Fluid leaves a 200 l hydraulic tank through this outlet in its floor, on the way to the pump. The floor is 3 mm steel. Below it comes a DN40 ball valve, whose socket takes 48.3 mm tube to a depth of 25 mm and is welded on, and which reaches 90 mm beyond the tube's end; a hose then drops to the pump's inlet, 335 mm under the floor.

The pump draws 55 l/min of water-glycol and must not be starved, nor fed the sediment that settles on the floor. The outlet also carries the valve's 2 kg and the pull on its lever. Three tanks are made each year.

The valve's socket fixes the outside at 48.3 mm. With a 3 mm wall the bore is 42.3 mm, and 55 l/min flows at 0.65 m/s. Water-glycol is heavy and gives off vapour easily, so I want under 1 m/s on the suction side. A DN25 tube with a bore near 30 mm would run at 1.3 m/s.

The tube is 60 mm long. It stands about 8 mm above the floor inside, which holds sediment back from the pump. About 48 mm shows below: 25 mm goes into the valve, and 23 mm stays open for the two welds. Any longer, and the hose would lose the little length it has to flex.

It is S235 tube, sawn square, like the tank it is welded to. The 3 mm wall matches the floor, so both heat evenly under the weld.

The part in CadQuery (millimetres):

```python
"""Suction stub."""

import cadquery as cq

SUCTION_D = 48.3
SUCTION_LENGTH = 60
d = SUCTION_D
wall = 3
length = SUCTION_LENGTH

result = cq.Workplane("XY").circle(d / 2).circle(d / 2 - wall).extrude(length)
```
